Design the holder that puts a magnet into the base of a spirit level. Depths are in mm from the base's milled face.

The base wall is 3 thick, with a round-ended opening of 46.3 x 18.3. Behind it the beam is hollow, 25.6 wide at first and narrowing to 19.4 at depth 8.6; the hollow can be reached from the beam's ends. The holder carries one block magnet, 25 x 10 x 5, magnetised across its 10 mm width, and two steel plates, 28 x 7 x 2.28, one against each long side. The plates' edges must come to 0 to 0.2 under the base and never above it, because the base is the measuring face.

On steel the set pulls with about 55 N, outward through the opening, each time the level is put on a stud. Wall thickness varies by a few tenths. 60,000 a year, two per level.

The pull tries to draw the holder out through the opening, so it goes in from behind and has a shoulder, 54 x 18 mm and 1.8 mm thick, that can't pass. The shoulder sits 0.5 mm behind the wall. Glue fills that space and takes up the wall's tolerance, so a jig can set the steel 0.1 mm under the base whatever the wall measures.

The front is a 46 x 18 mm oval, 0.15 mm clear all round, with a 0.5 mm chamfer that finds the opening from inside.

From behind, a cup takes the magnet against a 1.5 mm front wall, which covers it from knocks. Two slots in that wall, 28.3 x 2.48 mm, let the plates through to the face, and glue holds them there. The body ends 7 mm behind its face, level with the plates' backs.

ABS, injection moulded, suits it: the cup and slots all open in one direction, so the mould needs no slides.

CAD program (FreeCAD, mm):

```python
"""Magnet carrier. z = 0 is its face, 0.1 under the base's milled face, and z points out of the base."""

import math

import FreeCAD as App
import Part
from FreeCAD import Vector

DRAFT, CORE_DRAFT, GAP, FIT = 0.6, 1, 0.1, 0.15  # FIT: play on each side of a moulding
FLANGE_WALL = 3
WALL = 1.8
OVAL_L = 46
OVAL_W = 18
POLE_L, POLE_T = 28, 2.28
POLE_H = 7
MAGNET_W = 10
CARRIER_WALL = 1.5
SHOULDER_L = 54
SHOULDER_GLUE = 0.5  # takes up the wall's tolerance
OVAL_LEAD = 0.5  # pushed along inside the frame, an insert draws itself into its oval, against a steel jig that sets the poles under the base
SHOULDER_Z = GAP - FLANGE_WALL - SHOULDER_GLUE

ORIGIN, X, Z = Vector(0, 0, 0), Vector(1, 0, 0), Vector(0, 0, 1)


def drafted_oval(length, width, height, draft):
    """Oval standing on z = 0, narrowing upwards."""
    r = width / 2
    top_r = r - height * math.tan(math.radians(draft))
    x = (length - width) / 2
    section = Part.makePolygon([
        Vector(-x, -r, 0),
        Vector(-x, r, 0),
        Vector(-x, top_r, height),
        Vector(-x, -top_r, height),
        Vector(-x, -r, 0),
    ])
    middle = Part.Face(section).extrude(Vector(2 * x, 0, 0))
    half_cone = Part.makeCone(r, top_r, height, ORIGIN, Z, 180)
    right = half_cone.rotated(ORIGIN, Z, -90).translated(Vector(x, 0, 0))
    left = half_cone.rotated(ORIGIN, Z, 90).translated(Vector(-x, 0, 0))
    return middle.multiFuse([right, left]).removeSplitter().Solids[0]


POLE_Y = (MAGNET_W + POLE_T) / 2

carrier = drafted_oval(OVAL_L, OVAL_W, -SHOULDER_Z, DRAFT).translated(Vector(0, 0, SHOULDER_Z))
face = max(carrier.Faces, key=lambda f: f.CenterOfMass.z)
carrier = carrier.makeChamfer(OVAL_LEAD, face.Edges)

# the shoulder is bedded in glue behind the frame's wall
shoulder = Part.makeBox(
    SHOULDER_L, OVAL_W, WALL, Vector(-SHOULDER_L / 2, -OVAL_W / 2, SHOULDER_Z - WALL)
)
shoulder = shoulder.makeFillet(3, [e for e in shoulder.Edges if e.BoundBox.ZLength > WALL / 2])
skirt = (
    drafted_oval(OVAL_L, OVAL_W, SHOULDER_Z + POLE_H, DRAFT)
    .rotated(ORIGIN, X, 180)
    .translated(Vector(0, 0, SHOULDER_Z))
)
core = drafted_oval(
    OVAL_L - 2 * CARRIER_WALL, OVAL_W - 2 * CARRIER_WALL, POLE_H - CARRIER_WALL, CORE_DRAFT
).translated(Vector(0, 0, -POLE_H))

result = carrier.fuse(shoulder).fuse(skirt).cut(core)
pole_l, pole_t = POLE_L + 2 * FIT, POLE_T + 2 * GAP
for y in (-POLE_Y, POLE_Y):
    pole = Part.makeBox(
        pole_l, pole_t, CARRIER_WALL, Vector(-pole_l / 2, y - pole_t / 2, -CARRIER_WALL)
    )
    result = result.cut(pole)
result = result.removeSplitter()

Part.show(result)
```
